Design the gear that carries a servo motor's torque, 71 N m at peak and up to 3,600 rpm, down into a robot's swivel reducer. All heights count from the motor's flange downwards. The motor shaft is 35 mm across and ends at 60 mm, with a 10 mm wide key, an M8 thread in its end and a collar at 4 mm to seat against. The driven wheel has 34 teeth of module 2, its axis is 51 mm from the motor's, and its teeth lie from 202 to 222 mm. A ball bearing 40 × 62 × 12 supports the part from 171 to 183 mm; its outer ring slides in the housing. Below the bearing the part enters a 54 mm hole. It runs in grease, and 400 are made a year.

A centre distance of 51 mm with 34 teeth leaves 17 teeth, 38 mm over the tips. The part is 218 mm long, turned from 16MnCr5, hobbed, case-hardened and ground. The tooth force is 71 / 0.017 = 4.2 kN, which bends the 20 mm wide teeth at about 350 MPa, so they need a hardened case and a tough core.

The tips are smaller than the bearing's 40 mm bore, so the bearing is pressed on over the teeth, up to a 46 mm shoulder. Between teeth and bearing a 28 mm neck lies just under the 29 mm root circle and lets the hob run out.

The upper end has a 35 mm bore, 60 mm deep, with a keyway. An M8 screw pulls the part against the shaft's collar. Its head sits 102 mm up a 15 mm bore, so an 80 mm screw is long enough. The neck keeps a 6.5 mm wall and bears 18 MPa in shear at peak torque.

The keyway stops 8 mm above the bore's floor. If it ended square in the bore's wall, a slotting tool would have no room to run out, so those last 8 mm of the bore have a relief groove 43 mm across. It just clears the keyway's corners, which lie 42.8 mm across, and leaves a 3.5 mm wall that bears 6 MPa in shear at peak torque.

The model, in CadQuery:

```python
"""S pinion. z = 0 is its toothed lower end, 222 mm below the motor's flange; +z points up to the motor."""

import math
import cadquery as cq


def polar(r, angle):
    return r * math.cos(math.radians(angle)), r * math.sin(math.radians(angle))


CLEAR = {3: 3.4, 4: 4.5, 5: 5.5, 6: 6.6, 8: 9, 10: 11, 12: 13.5, 20: 22}
COUNTERBORE = {4: 8, 5: 10, 6: 11, 8: 15, 10: 18, 12: 20, 20: 40}
LEAD_IN = 0.5
BACKLASH = 0.04  # of a mesh, in modules
B6908_BORE = 40
KEY_10_WIDTH, KEY_10_HEIGHT, KEY_10_SUNK = 10, 8, 5
BIG_SHAFT_D, BIG_SHAFT, BIG_END_M = 35, 60, 8
S_PINION_MODULE, S_PINION_TEETH = 2, 17
S_PINION_STEPS = [(38, 20), (28, 19), (40, 12), (46, 103), (50, 64)]
S_SCREW_SEAT = 102
S_KEYWAY_SHORT = 8
S_RELIEF_D = 43  # groove below the keyway, where the slotting tool runs out


def rod(d, start, end):
    return cq.Workplane("XY", origin=(0, 0, start)).circle(d / 2).extrude(end - start)


def hub_keyway(bore, start, end):
    reach = bore / 2 - KEY_10_SUNK + KEY_10_HEIGHT + 0.3
    return cq.Workplane("XY", origin=(0, 0, start)).center(reach / 2, 0).rect(reach, KEY_10_WIDTH).extrude(end - start)


def half_tooth(module, teeth, radius):
    """Half the angle of a 20 degree involute tooth at that radius."""
    pitch, pressure = module * teeth / 2, math.radians(20)
    roll = math.acos(min(1, pitch * math.cos(pressure) / radius))
    return math.degrees((math.pi - BACKLASH) * module / (4 * pitch) + math.tan(pressure) - pressure - math.tan(roll) + roll)


def toothed(module, teeth, start, end):
    pitch = module * teeth / 2
    root, tip = pitch - 1.25 * module, pitch + module
    base = max(pitch * math.cos(math.radians(20)), root + 0.3 * module)
    flank = [(r, half_tooth(module, teeth, r)) for r in (base, (base + tip) / 2, tip)]
    foot = flank[0][1] + math.degrees(0.1 * module / root)
    outline = cq.Workplane("XY", origin=(0, 0, start)).moveTo(*polar(root, -foot))
    for k in range(teeth):
        angle = 360 * k / teeth
        rising = [polar(r, angle - a) for r, a in flank]
        falling = [polar(r, angle + a) for r, a in flank[::-1]]
        if k > 0:
            outline = outline.lineTo(*polar(root, angle - foot))
        outline = (
            outline.lineTo(*rising[0])
            .threePointArc(rising[1], rising[2])
            .lineTo(*falling[0])
            .threePointArc(falling[1], falling[2])
            .lineTo(*polar(root, angle + foot))
        )
    return outline.close().extrude(end - start)


def gear_length(steps=None):
    return sum(length for _, length in S_PINION_STEPS[:steps])


top = gear_length()
bore_end = top - BIG_SHAFT
bearing_seat = gear_length(2)

pinion = toothed(S_PINION_MODULE, S_PINION_TEETH, 0, gear_length(1))
for k, (d, _) in enumerate(S_PINION_STEPS[1:], 1):
    pinion = pinion.union(rod(d, gear_length(k), gear_length(k + 1)))

pinion = (
    pinion.edges("%CIRCLE")
    .filter(lambda e: abs(e.radius() - B6908_BORE / 2) < 1e-3 and abs(e.Center().z - bearing_seat) < 1e-3)
    .chamfer(LEAD_IN)
)
pinion = (
    pinion.cut(rod(BIG_SHAFT_D, bore_end, top))
    .faces(">Z")
    .edges(cq.selectors.RadiusNthSelector(0))
    .chamfer(LEAD_IN)
)
pinion = (
    pinion.cut(hub_keyway(BIG_SHAFT_D, bore_end + S_KEYWAY_SHORT, top))
    .cut(rod(S_RELIEF_D, bore_end, bore_end + S_KEYWAY_SHORT))
    .cut(rod(CLEAR[BIG_END_M], 0, top))
    .cut(rod(COUNTERBORE[BIG_END_M], 0, S_SCREW_SEAT))
)

result = pinion
```
